- Holds four terminals and guides the snap mechanism of a limit switch at 250 V, 6 A.
- Datum: middle of its front face. It is pressed into a seat 24 mm wide and 28 mm high; a lid closes its back, 11.9 mm behind.
- Terminals: legs 6.5 x 0.91 mm, 7.3 mm left and right, inner faces 11.1 mm up and down, pushed in from the front. Barbs 6.9 mm wide must catch 7.2 mm in.
- Behind each terminal's pad: a square nut, 5.5 x 2.4 mm, 6.7 mm up or down, which must not turn.
- Wires come from the sides.
- Carrier against the lid: 21 x 11.2 x 4.4 mm, must stop after 1.6 mm of vertical travel. Its two contact bridges are 19.2 mm long.
- Slider on the centreline: 3.8 mm wide, 3.4 mm stroke. Its shoe is 5.4 mm wide, its lugs 7.8 mm. A plunger 3.3 mm thick enters from above and pushes it down; a spring 3.8 mm thick below lifts it back.
- Two rockers, 2.4 mm bore, 6.3 mm left and right, 1.2 mm down.
- 100,000 a year.

Live parts at 6 A call for a flame-retardant plastic, and pressed-in terminals for a stiff one: PA6-GF30 V0.

I split the work by side, so that a plain two-part mould makes it. The cavity forms the terminal bays in front, the core forms the mechanism's chambers behind, and they meet in the terminals' slots.

Each slot is 0.87 mm for a 0.91 mm leg, so it grips. It widens from 6.6 to 7.0 mm at a step 7.2 mm in, where the barbs spring out. The nut sits in a 5.75 mm square pocket.

In front, walls 1.3 mm thick and 5 mm high part the four bays, which stay open at the sides for the wires.

The carrier's chamber is 12.9 mm high, and ledges at its four corners stop the frame and leave the middle open toward the bridges. The rockers turn on moulded pins, 2.2 mm thick.

CAD program (CadQuery, mm):

```python
"""Contact case. The origin lies 3.7 mm behind the middle of the front face, the brief's datum; y points back to the lid."""

from math import cos, radians, sin
import cadquery as cq

FINE_DRAFT = 0.5
PLAY = 0.15
BODY_D = 24
BACK = BODY_D / 2
FLOOR = BACK - 2.5
TIGHT = 0.08
SWING, CAM_ARM, CAM_R, CAM_RISE = 60, 2.8, 1, 1  # swing and cam of the switch's lever shaft, which set the slider's stroke
CAM_H = CAM_RISE + CAM_R
STROKE = CAM_ARM * sin(radians(SWING)) + CAM_H * (1 - cos(radians(SWING)))
CASE_W, CASE_H, CASE_FACE, CASE_WALL, CASE_R = 24, 28, -3.7, 1.3, 1
BAY_TOP, BAY_X, BAY_Z, WELL_W, LEDGE = CASE_FACE - 5, 3.9, 2.2, 4.1, 1.4
LID_T = 1.3
CASE_BACK, CASE_END = FLOOR - LID_T, CASE_H / 2 - CASE_WALL
CARRIER_W = 21
CARRIER_H = 11.2
CARRIER_D = 4.4
DECK = CASE_BACK - 2 * PLAY - CARRIER_D
BRIDGE_L = 19.2
BRIDGE_T = 0.61
BRIDGE_Z = 8.6
TIP_H = 0.7
GAP, FOLLOW = 1.3, 0.3  # contact gap; the carrier runs on after the contacts meet, against the contact spring
THROW = GAP + FOLLOW
CONTACT_X, CONTACT_Z = 7.3, BRIDGE_Z + BRIDGE_T + 2 * TIP_H + THROW / 2 - FOLLOW
TERMINAL_W = 6.5
TERMINAL_T = 0.91
TERMINAL_R = 0.75
TERMINAL_BARB = (0.2, 1.5)
TERMINAL_SCREW_Z = 5.35
NUT_W = 5.5
NUT_H = 2.4
SLIDER_W = 3.8
SHOE_W = 5.4
SHOE_Y = 2.1
FORCED, LUG = 1.55, 1.8
ROCKER_X, ROCKER_Y, ROCKER_Z, ROCKER_T = 6.3, 0.6, -1.2, 2.8
ROCKER_TIP = 2.2
ROCKER_HUB = 4.1
ROCKER_PIN = 2.2
ROCKER_ROOM, PEG_Z = ROCKER_HUB / 2 + PLAY, ROCKER_Z + (ROCKER_TIP - FORCED) / 2
LUG_W, LUG_Z = 2 * (2 * ROCKER_X + LUG) - CARRIER_W, PEG_Z + STROKE


def upright(y):
    """The workplane at depth y: x to the right, z up, facing forward."""
    return cq.Workplane("XZ", origin=(0, y, 0))


def span(size, middle=0):
    return middle - size / 2, middle + size / 2


def block(x, y, z, taper=0, r=0.3):
    """A pad or pocket over three ranges that narrows from y[0] to y[1]. One right of the middle gets its twin on the left."""
    places = [(side * sum(x) / 2, sum(z) / 2) for side in ((1, -1) if x[0] > 0 else (1,))]
    outline = cq.Sketch().push(places).rect(x[1] - x[0], z[1] - z[0]).reset().vertices().fillet(r)
    return upright(y[0]).placeSketch(outline).extrude(y[0] - y[1], taper=taper)


ends, leg, well = span(2 * CASE_END + 0.15), span(TERMINAL_W + 0.1, CONTACT_X), span(WELL_W, CONTACT_X)
front, rear, nut_depth, screw_depth = (CASE_FACE, DECK), (CASE_BACK, DECK), (CASE_FACE, CASE_FACE + NUT_H + 0.2), (CASE_FACE, DECK - 1)

case = block(span(CASE_W), (CASE_FACE, CASE_BACK), span(CASE_H), FINE_DRAFT, CASE_R)
# Four walled bays, open toward the cable entries
case = case.union(block(span(CASE_W - 2 * CASE_R), (CASE_FACE, BAY_TOP), span(CASE_H), FINE_DRAFT))
case = case.cut(block(span(2 * (BAY_X - CASE_WALL)), (BAY_TOP, CASE_FACE), span(2 * CASE_H), FINE_DRAFT))
for side in (1, -1):
    leg_z, screw_z = side * (CONTACT_Z + TERMINAL_T / 2), side * (CONTACT_Z + TERMINAL_T - TERMINAL_SCREW_Z)
    slot, outer = span(TERMINAL_T - TIGHT / 2, leg_z), side * CASE_END
    case = case.cut(block((BAY_X, CASE_W), (BAY_TOP, CASE_FACE), sorted((side * CASE_WALL / 2, outer + side * 0.1)), FINE_DRAFT))
    # A tight slot for the terminal, with room for its bend and a step for its barbs
    case = case.cut(block(leg, front, slot, r=0.05))
    case = case.cut(block(span(TERMINAL_W + 2 * TERMINAL_BARB[0] + 0.1, CONTACT_X), rear, slot, r=0.05))
    case = case.cut(block(leg, (CASE_FACE, CASE_FACE + TERMINAL_R), span(2 * TERMINAL_R, side * CONTACT_Z), r=0.05))
    # A pocket that keeps the nut from turning; wells for the clamp plate's ears, the screw and the rivet
    case = case.cut(block(span(NUT_W + 0.25, CONTACT_X), nut_depth, span(NUT_W + 0.25, screw_z), FINE_DRAFT))
    case = case.cut(block(well, nut_depth, sorted((side * BAY_Z, screw_z)), FINE_DRAFT))
    case = case.cut(block(well, screw_depth, sorted((screw_z - side * WELL_W / 2, leg_z)), FINE_DRAFT))
    for depths in (front, rear):
        case = case.cut(block(well, depths, sorted((side * (CONTACT_Z - 1.2), outer)), FINE_DRAFT))
    # The bridge's chamber
    case = case.cut(
        block(span(BRIDGE_L + 0.5), rear, span(GAP + BRIDGE_T + 0.6, side * (BRIDGE_Z + (BRIDGE_T - FOLLOW) / 2)), FINE_DRAFT)
    )
# The carrier's chamber, with four ledges on which it stops
case = case.cut(block(span(CARRIER_W + 0.4), rear, span(CARRIER_H + THROW + 0.08), FINE_DRAFT, 0.2))
case = case.cut(block(span(CARRIER_W - 2 * LEDGE), rear, span(2 * BRIDGE_Z), FINE_DRAFT))
# Slider channel, with the plunger's way in, ledges for the shoe and a stop for the lugs; the rockers' room and pins
case = case.cut(block(span(SLIDER_W + 0.5), (CASE_BACK, -SLIDER_W / 2 - 0.1), (ends[0], CASE_H), FINE_DRAFT))
case = case.cut(block(span(SHOE_W + 0.4), (CASE_BACK, SHOE_Y - 0.1), ends, FINE_DRAFT))
case = case.cut(block(span(LUG_W + 0.4), (DECK, ROCKER_Y - 0.1), (0, LUG_Z + LUG + 0.3), FINE_DRAFT))
case = case.cut(block(span(CARRIER_W + 0.3), (DECK, ROCKER_Y - 0.1), span(2 * (ROCKER_ROOM - ROCKER_Z))))
pins = (
    upright(ROCKER_Y - 0.1)
    .pushPoints([(x, ROCKER_Z) for x in span(2 * ROCKER_X)])
    .circle(ROCKER_PIN / 2)
    .extrude(-ROCKER_T - 0.1)
)
case = case.union(pins)

result = case
```
